- Handwheel for the cross screw of a jig borer. A power drive also turns this screw, at up to 300 rpm, and must not spin the wheel: it runs free until the operator pulls it 6 mm outward.
- Datum: outer face of a bearing's inner ring, 33.6 mm across. It turns with the screw, and the wheel rests against it.
- Shaft: 24.95 mm diameter, 51 mm long from the datum, ending in a fixed washer of 50 × 3 mm.
- A 6 mm pin, 32 mm long, crosses the shaft 34 mm from the datum. It can go in only after the wheel.
- A coil spring, 45 mm outside, presses the wheel inward from the washer. It is 21 mm long at rest and presses with 22 N, or 34 N with the wheel pulled.
- Around the ring is a fixed cover: its collar, 88 mm across and 52 mm inside, stands 4 mm above the datum.
- Torque up to 8 N m, by one hand.
- Oily hands and chips; 40 a year.

The wheel needs a comfortable rim and a hub that works as a clutch. I cast it in GJL-300 in sand, then face, bore and polish it and plate it with chrome, with the bore plugged: 0.025 mm of plating a side would take up all of its 0.05 mm play. The rim is 268 mm across and 25 mm thick, so 8 N m takes 66 N at its middle. Three oval spokes lie in the plane of the rim.

The hub bore is 25 mm up to 30 mm from the datum, then opens to 46 mm for the spring and 51 mm for the washer. At rest the pin turns in the 46 mm room, 1 mm clear of its floor. Two crossed notches, 6.4 mm wide and 5 mm deep, are milled in that floor. Pulled out by 6 mm, the wheel takes the pin in either notch, so one is never more than a quarter turn away.

A 7 mm hole through the hub, in line with the pin at rest, lets the pin be driven in and the bore be oiled. The brief rests the wheel against the bearing's ring, but that ring turns with the screw, and nothing fixed would hold the wheel there: at a friction of 0.15, ring, spring and bore would drag it with 0.19 N m, which brings its 4.0 kg up to 300 rpm in about 7 s. So the hub stands 0.5 mm clear of the ring, and its inner end is a cone of 15° a side, about 53 mm across, which the spring presses into a matching cone in the mouth of the fixed collar. The cone holds with 0.34 N m against the 0.14 N m of drag that is left; a flat seat across the collar's face would hold with only 0.12 N m. I turn the cone in one setting with the bore, and mask it from the chrome. The cover's designer is asked for the matching cone: 52 mm across at the datum, 54.1 mm at the collar's face, and free of paint. In a plain 52 mm mouth the hub would stop over 2 mm short, which puts the pin in a notch, and the power drive would turn the wheel. So the wheel is not fitted before the cover has its cone.

CAD program (CadQuery, mm):

```python
"""Cross handwheel. A spring keeps its notches off the screw's pin and its cone in the fixed collar, so that the power traverse can't drive it."""

import math
import cadquery as cq

SPOKE_BLEND = 5
CROSS_HUB_L, WASHER_D = 54, 50
WHEEL_FLOOR, WHEEL_PIN_Z, WHEEL_PIN_L, WHEEL_PULL = 30, 34, 32, 6  # the cross wheel runs free until it is pulled onto its pin
SHAFT_D = 25
WHEEL_SPRING_D = 45
DIAMETER, RIM, WEB_Z, SPOKES, FIRST = 268, 25, 14, 3, 62
RIM_R = (DIAMETER - RIM) / 2
WHEEL_NOTCH_Z = WHEEL_PIN_Z - 3 - WHEEL_PULL
COLLAR_D, CONE_ANGLE, RING_GAP = 52, 15, 0.5  # the hub seats in the fixed collar's mouth, clear of the bearing's turning ring


def turned(points):
    """A half section (r, z) revolved about z."""
    return cq.Workplane("XZ").polyline(points).close().revolve(360, (0, 0, 0), (0, 1, 0))


def cone_point(z):
    """A point (r, z) of the cone that the hub shares with the collar's mouth."""
    return COLLAR_D / 2 + z * math.tan(math.radians(CONE_ANGLE)), z


hub = turned([(0, RING_GAP), cone_point(RING_GAP), cone_point(5), (32, 5), (33, WEB_Z), (30, CROSS_HUB_L), (0, CROSS_HUB_L)])
hub = hub.edges(cq.selectors.RadiusNthSelector(-2)).fillet(2)
hub = hub.edges(">Z").fillet(3)

rim = cq.Workplane("XZ").moveTo(RIM_R, WEB_Z).circle(RIM / 2).revolve(360, (0, 0, 0), (0, 1, 0))

# evenly spaced sections, from inside the hub to the middle of the rim
spoke_step = (RIM_R - 20) / 2
spoke = (
    cq.Workplane("YZ", origin=(20, 0, WEB_Z))
    .ellipse(0.66 * RIM, 0.28 * RIM)
    .workplane(offset=spoke_step)
    .ellipse(0.5394 * RIM, 0.28 * RIM)
    .workplane(offset=spoke_step)
    .ellipse(0.45 * RIM, 0.28 * RIM)
    .loft()
)

wheel = hub.union(rim)
for k in range(SPOKES):
    wheel = wheel.union(spoke.rotate((0, 0, 0), (0, 0, 1), FIRST + 360 * k / SPOKES))

# a flat wheel's hub has no room for a blend, so only the roots at the rim get one
wheel = wheel.edges().filter(
    lambda e: RIM_R - 21 < math.hypot(e.Center().x, e.Center().y) < RIM_R - 6
).fillet(SPOKE_BLEND)

# stepped bore for the shaft, the spring and the washer, with lead-ins
lead = 0.5
shaft_r, spring_r, washer_r = SHAFT_D / 2, (WHEEL_SPRING_D + 1) / 2, (WASHER_D + 1) / 2
wheel = wheel.cut(
    turned([
        (0, RING_GAP),
        (shaft_r + lead, RING_GAP),
        (shaft_r, RING_GAP + lead),
        (shaft_r, WHEEL_FLOOR),
        (spring_r, WHEEL_FLOOR),
        (spring_r, WHEEL_FLOOR + 12),
        (washer_r, WHEEL_FLOOR + 12),
        (washer_r, CROSS_HUB_L - lead),
        (washer_r + lead, CROSS_HUB_L),
        (0, CROSS_HUB_L),
    ])
)

for turn in (0, 90):
    notch = (
        cq.Workplane("XY", origin=(0, 0, WHEEL_NOTCH_Z))
        .slot2D(WHEEL_PIN_L + 6.4, 6.4, turn)
        .extrude(WHEEL_FLOOR - WHEEL_NOTCH_Z)
    )
    wheel = wheel.cut(notch)

# to drive the pin, and to oil the bore
wheel = wheel.cut(cq.Workplane("YZ", origin=(0, 0, WHEEL_PIN_Z)).circle(7 / 2).extrude(40, both=True))

result = wheel
```
